Two junction boxes on each robot have a cable chain entering at one end. Above the chain, that end has to be closed, and in one box a motor lead leaves there as well.

Measured from the hood's foot and its mid-plane:

- Hood: 84 wide, 76 high, upper corners rounded 3; M3 threads in its end at ±38, height 72.
- Chain: 64 wide, top at height 45.5 in the higher of the two boxes.
- Lead: 8 in diameter, at height 62, 14 off the middle. It comes with plugs fitted at both ends, too big for any grommet.
- Grommet: slit rubber, for a 14 hole in a 1.5 panel.
- The closure must be earthed through its screws.

600 a year are needed.

A flat plate is enough. It is laser-cut from S235, 1.5 thick because the grommet's groove asks for that, and painted black. Toothed washers under the two screws bite through the paint and earth it.

The plate covers only heights 50 to 76. The open part below lets the chain in with 4.5 mm to spare in the tighter box.

The lead cannot be threaded through a closed hole with its plugs on. The 14 mm grommet hole is therefore open to the lower edge by a slot 8.5 wide, which just passes the 8 mm lead. The lead is laid in from below, then the slit grommet is put round it and snapped into the hole. The slot is narrower than the hole, so the grommet cannot slip out downwards.

One plate serves both boxes.

The part in FreeCAD (millimetres):

```python
"""Box chain end. A lead with its plugs on is laid in through the slot; the slit grommet goes round it afterwards."""

import FreeCAD as App
import Part
from FreeCAD import Vector

CLEAR = {2.5: 2.9, 3: 3.4, 4: 4.5, 5: 5.5, 6: 6.6, 8: 9}
END_PLATE_T = 1.5
BOX_RIB = 8
BOX_W = 84
BOX_H = 76
SMALL_GROMMET_HOLE, SMALL_GROMMET_AT = 14, (-14, 62)
Z_LEAD_D = 8


def brick(x0, x1, y0, y1, z0, z1):
    return Part.makeBox(x1 - x0, y1 - y0, z1 - z0, Vector(x0, y0, z0))


def box_ribs(w, h, feet=False):
    return [(i * (w - BOX_RIB) / 2, z) for i in (-1, 1) for z in (h - BOX_RIB / 2, BOX_RIB / 2 + 1)[:1 + feet]]


def end_plate(w, h, low, holes, feet=False):
    """Closes a box from low up; holes: (across, up, diameter)."""
    plate = brick(-w / 2, w / 2, low, h, 0, END_PLATE_T)
    corners = [e for e in plate.Edges if abs(e.CenterOfMass.z - END_PLATE_T / 2) < 1e-6]
    plate = plate.makeFillet(3, corners)
    for x, y, d in [*holes, *[(x, y, CLEAR[3]) for x, y in box_ribs(w, h, feet)]]:
        plate = plate.cut(Part.makeCylinder(d / 2, END_PLATE_T + 2, Vector(x, y, -1)))
    return plate


x, y = SMALL_GROMMET_AT
plate = end_plate(BOX_W, BOX_H, 50, [(x, y, SMALL_GROMMET_HOLE)])
plate = plate.cut(brick(x - Z_LEAD_D / 2 - 0.25, x + Z_LEAD_D / 2 + 0.25, 0, y, -1, END_PLATE_T + 1))

result = plate
Part.show(result)
```
